- Job: the right side of a tracked mower's frame. It joins the track, its drive and the two cross channels.
- Datum: x rearward from the frame's front face, z up from the ground.
- Cross channels: 87 mm high, from z 246 to 333, at x 0 and x 740. They end 28 mm inside the wall's outer face.
- Gearmotor on the outer face: output axis at x 606, z 266. Four M8 bolts lie at ±46 mm, 2 below the axis, and at ±24 mm, 42 below it. Its 105 mm motor passes inward, 72 mm above the output.
- Track beam: welded outside, top face at z 137, from x 89 to 699.
- Lift pivot: an M10 bolt at x 104, z 298.
- Loads: 2,450 N at the track's middle, 80 mm outside the wall, and 130 N m from the gearmotor. Stiffeners may be welded inside.
- Outdoors, in wet and salt; 300 a year.

One sheet has to meet two channels, a beam and a motor, so I cut it by laser from 3 mm S235 and bend it. Its holes are then true to each other without drilling, and 300 a year pay for no press tool.

Flanges 28 mm wide turn inward at the top, front and rear. The end flanges meet the channels, and the top one begins a rail that a liner can close to a box. At the nose both flanges run on to close the corner.

The sheet reaches down to z 128 only from x 177 to about 660, which gives the beam a long weld. Ahead of that it ends level with the channel.

The track's 2,450 N, 80 mm out, bends the sheet above that weld by 196 N m. Even spread over all 485 mm this makes about 270 MPa, past the 235 MPa at which S235 yields, so the sheet doesn't hold alone. I therefore ask the frame's designer for two ribs of 5 mm sheet, 22 mm deep, welded inside at x 262 and 492, opposite gussets on the beam, and running up to the rail's liner, which must then be fitted. With 90 mm of sheet beside each, the harder-loaded rib then sees about 130 MPa. The ribs are pieces of their own, and the wall is flat and free of holes where they stand.

A 110 mm opening leaves 2.5 mm round the motor. It breaks through the top flange, which stops 3 mm short of it on each side. The 130 N m alone puts about 930 N on the hardest-loaded motor bolt, or 39 MPa on the hole's edge. The wall is welded in, then powder-coated.

CAD program (build123d, mm):

```python
"""Right wall. x = 0 lies 372 mm behind the frame's front face, z = 0 on the ground, and the outer face at y = 0 looks toward +y."""

import cmath
import math
from functools import cache
from build123d import *

X = Vector(1, 0, 0)
Y = Vector(0, 1, 0)
CLEAR = {3: 3.4, 4: 4.5, 5: 5.5, 6: 6.6, 8: 9, 10: 11}  # clearance holes
WALL_T = 3
WALL_LOW = 128
WALL_FRONT = -195
NOSE_X, TAIL_X, RAIL_Z, RAIL_W = -372, 368, 333, 28
CHANNEL_Z = 246
SPARE_HOLE = (-301, 286)
SPROCKET_X = 234
SPROCKET_Z = 266
MOTOR_RISE = 72
MOTOR_D = 105
MOTOR_Z = SPROCKET_Z + MOTOR_RISE
MOTOR_HOLES = ((-46, -2), (46, -2), (-24, -42), (24, -42))
PIVOT_X, PIVOT_Z = (-268, 36), 298
BOX_LOW = 208


def xy(point):
    return point.real, point.imag


def turns(points, closed):
    """Each corner of a polygon with the way into it and the angle that it turns to the left."""
    spots = [complex(*p[:2]) for p in points]
    for i, spot in enumerate(spots):
        before, after = spot - spots[i - 1], spots[(i + 1) % len(spots)] - spot
        if not closed and i in (0, len(spots) - 1):
            before = after = after if i == 0 else before
        yield spot, before / abs(before), cmath.phase(after / before), (*points[i], 0)[2]


def inset(points, by, closed=True):
    """The polygon moved to its left, with its corner radii."""
    return [(*xy(spot + way * by * (1j - math.tan(turn / 2))), r and r - by * math.copysign(1, turn)) for spot, way, turn, r in turns(points, closed)]


def trace(points, closed=True):
    """Lines through the points; a third number rounds that corner."""
    edges, ends = [], []
    for spot, way, turn, r in turns(points, closed):
        start = spot - way * r * math.tan(abs(turn) / 2)
        centre = start + way * 1j * math.copysign(r, turn)
        ends.append([centre + (start - centre) * cmath.rect(1, turn * f) for f in (0, 0.5, 1)])
    for i, (start, middle, end) in enumerate(ends):
        if (closed or i) and abs(start - ends[i - 1][2]) > 1e-6:
            edges.append(Edge.make_line(xy(ends[i - 1][2]), xy(start)))
        if abs(end - start) > 1e-6:
            edges.append(Edge.make_three_point_arc(xy(start), xy(middle), xy(end)))
    return Wire(edges)


def contour(points):
    face = Face(trace(points))
    return face if face.normal_at().Z > 0 else -face


def strip(points, thickness):
    """Section of a bent sheet that lies to the left of the points."""
    return contour([*points, *inset(points, thickness, False)[::-1]])


def holes(diameter, points):
    with Locations(*points):
        Circle(diameter / 2, mode=Mode.SUBTRACT)


def pad(face, plane, start, end, mode=Mode.ADD):
    """Extrudes a face, or a list of them, on a plane between two heights."""
    extrude([plane.offset(start) * f for f in (face if isinstance(face, list) else [face])], amount=end - start, dir=plane.z_dir, mode=mode)


def oblong(x0, x1, y0, y1, r=0):
    return [(x0, y0, r), (x1, y0, r), (x1, y1, r), (x0, y1, r)]


def block(x0, x1, y0, y1, z0, z1, r=0, plane=Plane.XY, mode=Mode.ADD):
    pad(contour(oblong(x0, x1, y0, y1, r)), plane, z0, z1, mode)


SIDE_VIEW = Plane((0, 0, 0), x_dir=X, z_dir=-Y)
REAR_VIEW = Plane.YZ


@cache
def make_left_wall():
    """Its outer face lies at y = 0."""
    bend, notch = 2 * WALL_T, MOTOR_D / 2 + 2.5
    with BuildPart() as part:
        with BuildSketch(SIDE_VIEW):
            add(contour([(NOSE_X + bend, CHANNEL_Z), (WALL_FRONT - 30, CHANNEL_Z, 20), (WALL_FRONT, CHANNEL_Z - 30, 10), (WALL_FRONT, WALL_LOW, 8), (290, WALL_LOW, 8),
                         (TAIL_X - bend, BOX_LOW, 8), (TAIL_X - bend, RAIL_Z - bend), (NOSE_X + bend, RAIL_Z - bend)]))
            holes(2 * notch, [(SPROCKET_X, MOTOR_Z)])
            holes(CLEAR[8], [(SPROCKET_X + x, SPROCKET_Z + z) for x, z in MOTOR_HOLES])
            holes(CLEAR[10], [(PIVOT_X[0], PIVOT_Z)])
            holes(14, [SPARE_HOLE])
        extrude(amount=-WALL_T)
        rail = strip([(RAIL_W, RAIL_Z), (0, RAIL_Z, bend), (0, RAIL_Z - bend)], WALL_T)
        pad(rail, REAR_VIEW, NOSE_X + bend + 3, SPROCKET_X - notch - 3)
        pad(rail, REAR_VIEW, SPROCKET_X + notch + 3, TAIL_X - bend - 3)
        pad(strip([(NOSE_X, RAIL_W), (NOSE_X, 0, bend), (NOSE_X + bend, 0)], WALL_T), Plane.XY, CHANNEL_Z, RAIL_Z - bend - 3)
        pad(strip([(TAIL_X - bend, 0), (TAIL_X, 0, bend), (TAIL_X, RAIL_W)], WALL_T), Plane.XY, CHANNEL_Z, RAIL_Z - bend - 3)
        # Both flanges run on to close the corner at the nose.
        block(NOSE_X, NOSE_X + bend + 3, bend + 1, RAIL_W, RAIL_Z - WALL_T, RAIL_Z)
        block(NOSE_X, NOSE_X + WALL_T, bend + 1, RAIL_W, RAIL_Z - bend - 3, RAIL_Z - WALL_T - 0.5)
    return part.part


def mirrored(piece, plane):
    with BuildPart() as part:
        add(piece)
        mirror(about=plane, mode=Mode.REPLACE)
    return part.part


@cache
def make_right_wall():
    return mirrored(make_left_wall(), Plane.XZ)


result = make_right_wall()
```
